This part carries one rotor of a six-rotor drone, hidden inside a light fairing that will be shaped round it. Datum: the centre of its root end, x outward, z up.

- Root: a round fitting of 31.8 mm is bonded inside, up to x = 59, level. A 6 mm upright pin crosses both at x = 43.
- Outer end: at x = 457.8, z = 65.1, pointing outward and 4.3 degrees down. The motor's seat enters 40 mm with another round end of 31.8; a 4 mm level pin crosses it 20 mm from the end.
- Two fairing ribs slide on from the outer end and stop 80 and 225 mm from it.
- Two power leads of 4.4 mm and one signal lead of 2.5 mm run from end to end inside.

Full thrust is 124 N upward at x = 548. Low mass matters. Yearly need: 600.

Leads inside, round fittings at both ends and a 65 mm climb all point to a bent round tube. It is 6061-T6, 35 × 1.5 mm, so its 32 mm bore leaves a 0.1 mm bond line round each fitting.

Just beyond the root fitting the moment is 124 N × 0.489 m = 61 N m. Over a section modulus of 1,268 mm³ that is 48 MPa; the bends will see more, because a thin tube ovals there.

The tube runs level, climbs at 45 degrees, then falls at 4.3 degrees to the motor. Both bends have a radius of 78 mm, so one former makes them, and 53 mm of straight tube between them leaves room for the clamp. The first bend starts 9 mm past the root fitting. The outer straight is 237 mm long, enough for the inner rib to reach its place at 225.

In the bends the outer side stretches by about 17.5 / 78 = 22%, and T6 cracks at 10 to 12%. So the tube is bent in the softer T4 temper, over a mandrel, and aged to T6 afterwards. T4 has little stretch to spare, so the first bends are to be checked for cracks.

The two pin holes, 6 and 4 mm, are drilled after bending.

The part in FreeCAD (millimetres):

```python
"""Spar. The brief's datum, the centre of the root end, lies at x = 197, z = 4 here."""

import math
import FreeCAD as App
import Part
from FreeCAD import Vector

SPAR_D, SPAR_WALL, SPAR_BEND_R, SPAR_X = 35, 1.5, 78, 197
SPAR_RUNS = [(0, 100), (-45, 121), (4.3, 273)]  # (degrees below level, length from corner to corner)
STUB_L = 40
SPIGOT_Z = 4
KEY_D = 4
KEEPER_D = 6
KEEPER_X = 240


def sin(a):
    return math.sin(math.radians(a))


def cos(a):
    return math.cos(math.radians(a))


def rod(start, way, d, length):
    return Part.makeCylinder(d / 2, length, start, way)


UP = Vector(0, 0, 1)
AFT = Vector(1, 0, 0)
RIGHT = Vector(0, 1, 0)


def corners_of(x, z, runs):
    """The corners of a bent tube's centre line."""
    points = [Vector(x, 0, z)]
    for angle, length in runs:
        points.append(points[-1] + Vector(cos(angle), 0, -sin(angle)) * length)
    return points


def centre_line(corners, radius):
    """The wire through the corners, each bend rounded to the radius."""
    edges = []
    start = corners[0]
    for before, corner, after in zip(corners, corners[1:], corners[2:]):
        way_in = (corner - before).normalize()
        way_out = (after - corner).normalize()
        half = way_in.getAngle(way_out) / 2
        setback = radius * math.tan(half)
        bend_start = corner - way_in * setback
        bend_end = corner + way_out * setback
        inward = (way_out - way_in).normalize()
        bend_mid = corner + inward * (radius / math.cos(half) - radius)
        edges.append(Part.LineSegment(start, bend_start).toShape())
        edges.append(Part.Arc(bend_start, bend_mid, bend_end).toShape())
        start = bend_end
    edges.append(Part.LineSegment(start, corners[-1]).toShape())
    return Part.Wire(edges)


SPAR_CORNERS = corners_of(SPAR_X, SPIGOT_Z, SPAR_RUNS)
SPAR_END = App.Placement(SPAR_CORNERS[-1], App.Rotation(RIGHT, SPAR_RUNS[-1][0]))  # x along the tube

path = centre_line(SPAR_CORNERS, SPAR_BEND_R)


def sweep(radius):
    profile = Part.Wire([Part.makeCircle(radius, SPAR_CORNERS[0], AFT)])
    return path.makePipeShell([profile], True, False)


spar = sweep(SPAR_D / 2).cut(sweep(SPAR_D / 2 - SPAR_WALL))
spar = spar.cut(rod(Vector(KEEPER_X, 0, SPIGOT_Z - SPAR_D), UP, KEEPER_D, 2 * SPAR_D))
spar = spar.cut(rod(SPAR_END.multVec(Vector(-STUB_L / 2, -SPAR_D, 0)), RIGHT, KEY_D, 2 * SPAR_D))

result = spar
Part.show(result)
```
